A robot's marker has to float 5 mm up and down with about 1 N on the card, and this part carries it along two fixed vertical rods of 3 mm diameter, 16 mm apart. It moves in a window 35.5 mm high and 28 mm wide, whose back wall is 6.6 mm behind the rods' axes and has a stop rib 3 mm proud of it from 28 mm above the window's floor; two springs press on its top with 0.3 N each. Markers of 9 to 11 mm are held upright against its front by a separate bar with two M3 thumbscrews, 20.6 mm apart and 9 mm above the slide's bottom, and a 10 mm marker's axis lies 17.9 mm ahead of the rods; 3,000 a year.

Friction decides the guide. Some 1.1 N at the nib, 17.9 mm ahead of the rods, presses the upper and the lower pair of bearings, 13 mm apart, with up to 1.5 N each, even before the card's drag. At a friction of 0.2, plain bushes would drag with about 0.6 N, half the pen's force, and the line would vary. So the slide rolls on four ball bushes, two on each rod.

- **Height:** 23 mm takes two 10 mm bushes one above the other, flush with the ends, and leaves 5 mm of travel below the stop rib.
- **Front:** a 90° vee centres any marker up to 12 mm and keeps it parallel to the rods.
- **Section:** vee, outline and a 6 mm wide hollow for lightness are the same all the way up. It is therefore sawn from an extruded 6063 profile and anodised.
- **Bush holes:** reamed to 7.03 mm. The bushes are bonded in on a pair of gauge rods, so they line up even if the holes don't quite. Their play of 0.03 mm is all that this can take up, so the holes' spacing must keep within 0.03 mm of 16 mm from end to end.
- **Threads:** two M3, 9.6 mm deep, for the thumbscrews.

CAD program (FreeCAD, mm):

```python
"""Pen slide. It rolls on four ball bushes, bonded in flush with its ends while they sit on a pair of gauge rods.

x points ahead, to the marker, and y up. The slide's bottom is at y = -2.5, the rods' axes are at x = 83.4, z = -8 and 8.
"""

import FreeCAD as App
import Part
from FreeCAD import Vector
from math import radians, sin, tan

LEAD = 0.3  # lead-in chamfer of bores
PITCH = {2: 0.4, 2.5: 0.45, 3: 0.5, 4: 0.7}  # metric coarse
WINDOW = (-2.5, 33, 14)
GUIDE_X = 83.4
GUIDE_Z = 8
BALL_BUSH = (7, 10)
SLIDE_X = (78.9, 98.5)
SLIDE_H = 23
SLIDE_Z = 13.4
CLAMP_Y = (-2, 15)
THUMB_Z = 10.3
PEN_X = 101.3
PEN_D = 10

UP = Vector(0, 1, 0)
DOWN = Vector(0, -1, 0)
BACK = Vector(-1, 0, 0)


def upright_edges(shape):
    return [e for e in shape.Edges if e.BoundBox.YLength > SLIDE_H - 0.1]


def guide_bore(z):
    """Reamed through for the ball bushes, with a lead-in at both ends."""
    bottom, top = WINDOW[0], WINDOW[0] + SLIDE_H
    r = (BALL_BUSH[0] + 0.03) / 2
    r_drill = (BALL_BUSH[0] - 0.2) / 2
    return [
        Part.makeCylinder(r, SLIDE_H + 0.2, Vector(GUIDE_X, bottom - 0.1, z), UP),
        Part.makeCone(r + LEAD + 0.2, r + LEAD - 0.8, 1, Vector(GUIDE_X, top + 0.2, z), DOWN),
        Part.makeCone(r_drill + 0.6, r_drill, 0.6, Vector(GUIDE_X, bottom - 0.2, z), UP),
    ]


def thumb_tap(z, d=3, depth=9.6):
    """Full diameter of the drill: past the thread by three pitches."""
    core = (d - PITCH[d]) / 2
    deep = depth + 3 * PITCH[d]
    start = Vector(SLIDE_X[1] + 0.2, THUMB_Y, z)
    return [
        Part.makeCylinder(d / 2, depth + 0.2, start, BACK),
        Part.makeCylinder(core, deep + 0.2, start, BACK),
        Part.makeCone(core, 0, core * tan(radians(20)), Vector(SLIDE_X[1] - deep, THUMB_Y, z), BACK),
    ]


VEE_X = PEN_X - PEN_D / 2 / sin(radians(45))
THUMB_Y = sum(CLAMP_Y) / 2

vee_z = SLIDE_X[1] - VEE_X
section = [
    (VEE_X, 0),
    (SLIDE_X[1], vee_z),
    (SLIDE_X[1], SLIDE_Z),
    (SLIDE_X[0], SLIDE_Z),
    (SLIDE_X[0], -SLIDE_Z),
    (SLIDE_X[1], -SLIDE_Z),
    (SLIDE_X[1], -vee_z),
    (VEE_X, 0),
]
profile = Part.makePolygon([Vector(x, WINDOW[0], z) for x, z in section])
slide = Part.Face(profile).extrude(Vector(0, SLIDE_H, 0))
slide = slide.makeFillet(1, [e for e in upright_edges(slide) if abs(abs(e.CenterOfMass.z) - SLIDE_Z) < 0.01])

void = Part.makeBox(VEE_X - SLIDE_X[0] - 6, SLIDE_H + 2, 6, Vector(SLIDE_X[0] + 3, WINDOW[0] - 1, -3))
void = void.makeFillet(1.5, upright_edges(void))

slide = slide.cut(void)
for s in (-1, 1):
    for cutter in guide_bore(s * GUIDE_Z) + thumb_tap(s * THUMB_Z):
        slide = slide.cut(cutter)

result = slide.removeSplitter()
Part.show(result)
```
